The upper arm of a small robot consists of two 6 mm plates, 4 mm apart. One strip on each side of the centreline joins them. Distances along the arm are from the shoulder axis.

- Plate edges: 24.3 mm from the centreline at 65 mm along, 20.2 mm at 113 mm, straight between.
- Each plate has a slot on either side of the centreline, from 66 to at least 120 mm along. The slots' outer edges lie 10 mm from the centreline.
- A thin lead runs between the plates in line with one slot. From 62 mm down it bends out to the plate's edge, and must stay free.
- Room along the arm: 62 to 120 mm.
- If the arm catches on something sideways, the elbow, 162 mm along, is pushed with 3.3 N.
- Two strips are needed, for use in a dry room.

Its job is to make two thin plates bend as one when pushed sideways, and glue over a wide face does that without screws.

The strip is routed from 4 mm MDF, which fills the gap as bought. It reaches from the slot's edge to the plate's edge, so it is 14.3 mm wide at the lower end and 10.2 mm at the upper, and nothing stands into the lead's path.

It runs from 65 to 113 mm. That gives 590 mm² of glue on each face. The sideways push makes the plates slide on each other with 3.3 × 162 / 10 = 53 N, where 10 mm is the distance between their middles. Over two strips this is 0.05 MPa, very little for wood glue.

The model, in CadQuery:

```python
"""Core strip. Fills the gap between the upper arm's plates, from a slot to the edge."""

import cadquery as cq

UPPER_ARM = 162
THIN_BOARD = 4
ARM_HIP = (29, 10)
ARM_TOP = (14.5, UPPER_ARM + 18.5)
SLOT_W = 5
SLOT_X = 7.5
STRIP_SPAN = (65, 113)


def arm_half_width(at):
    return ARM_HIP[0] + (ARM_TOP[0] - ARM_HIP[0]) * (at - ARM_HIP[1]) / (ARM_TOP[1] - ARM_HIP[1])


outer = [(arm_half_width(at), at) for at in STRIP_SPAN]
inner = [(SLOT_X + SLOT_W / 2, at) for at in reversed(STRIP_SPAN)]

result = cq.Workplane("XY").polyline(outer + inner).close().extrude(THIN_BOARD)
```
